- The lamp cover of a lab instrument is held down by one M6 screw from above. This part gives that screw something to hold to.
- It fixes to an upright plastic wall, 3 thick, that leans back 0.5°. The wall has two 3.4 holes, level and 15 apart. Their line is the datum, and M3 screws come through from the far side.
- The M6 axis stands 49 out from the wall, midway between the holes. The cover's underside there is 17 above the datum.
- Load: a 20 N pull upward on the cover. Straight over this screw that is 20 N; at the cover's far edge, leverage makes it 90 N.
- Warm air from the lamps passes, and the cover comes off at each lamp change, so threads must last.
- 2,000 a year.

The screw hangs 49 from the wall, so this is a cantilever. A single L of sheet does it: laser cut, bent once, with no tool to buy.

The pull bends the sheet most where the bend meets the leg, 48 from the screw: 20 × 48 = 960 N mm. In aluminium 28 wide and 3 thick that is 960/42 = 23 MPa. The 90 N pull gives 4320/42 = 103 MPa, a little over half the sheet's yield of about 190. Sheet 2 thick would see 230 MPa there, past yield by about a fifth, which is why this one is 3.

The flange's top lies at the cover's underside, so tightening the screw doesn't bend the cover. The bend is half a degree off square to follow the wall.

Threads cut in soft sheet would wear. The holes, 8.7 for M6 and two of 4.2 for M3, therefore take steel clinch nuts. The flange runs 12 past the M6 axis and the leg 9 below the M3 line, to leave metal round them.

CAD program (CadQuery, mm):

```python
"""Cover bracket. Holds the lamp cover to the upright wall.

The origin is the instrument's, with z up and the wall toward +y. The datum, the line of the M3 holes
on the wall's face, lies at y = -5, z = 167, and its middle at x = 309.
"""

import cadquery as cq
from math import cos, radians, sin, tan

WALL = 3
RAIL = 105
BAY_Y = -5.5
CLINCH = 4.2
COVER_SCREW = (309, -54, 187)
STAY_T, STAY_W, STAY_PITCH, STAY_Z, COVER_NUT = 3, 28, 15, 167, 8.7  # the bracket that takes the screw
FINE = 0.5
LEAN = radians(FINE)
STAY = cq.Plane(
    origin=(COVER_SCREW[0], BAY_Y + (STAY_Z - RAIL) * sin(LEAN), RAIL + (STAY_Z - RAIL) * cos(LEAN)),
    xDir=(1, 0, 0),
    normal=(0, cos(LEAN), -sin(LEAN)),
)  # on the lamp bay's wall, z into it
STAY_SCREWS = [(s * STAY_PITCH / 2, 0) for s in (-1, 1)]
STAY_TOP = COVER_SCREW[2] - WALL
STAY_PATH = [(COVER_SCREW[1] - 12, STAY_TOP - STAY_T / 2), *((BAY_Y - STAY_T / 2 + (z - RAIL) * tan(LEAN), z) for z in (STAY_TOP - STAY_T / 2, STAY_Z - 9))]

# The sheet's outline in y and z, half its thickness to each side of the path
half = STAY_T / 2
(end_y, _), (bend_y, bend_z), (foot_y, foot_z) = STAY_PATH
shift = half * tan(LEAN) + half / cos(LEAN)
outer = (bend_y + shift, bend_z + half)
inner = (bend_y - shift, bend_z - half)
outline = [
    (end_y, bend_z + half),
    outer,
    (foot_y + half * cos(LEAN), foot_z - half * sin(LEAN)),
    (foot_y - half * cos(LEAN), foot_z + half * sin(LEAN)),
    inner,
    (end_y, bend_z - half),
]

bracket = (
    cq.Workplane("YZ", origin=(COVER_SCREW[0], 0, 0))
    .polyline(outline)
    .close()
    .extrude(STAY_W / 2, both=True)
)

# The bend
for corner, radius in ((inner, STAY_T), (outer, 2 * STAY_T)):
    bracket = (
        bracket.edges("|X")
        .edges(cq.selectors.NearestToPointSelector((COVER_SCREW[0], *corner)))
        .fillet(radius)
    )

# Hole for the cover's nut
nut = (
    cq.Workplane("XY", origin=(*COVER_SCREW[:2], STAY_TOP))
    .circle(COVER_NUT / 2)
    .extrude(-STAY_T)
)

# Holes for the nuts that take the screws through the wall
screws = (
    cq.Workplane(STAY)
    .workplane(offset=1)
    .pushPoints(STAY_SCREWS)
    .circle(CLINCH / 2)
    .extrude(-(STAY_T + 2))
)

result = bracket.cut(nut).cut(screws)
```
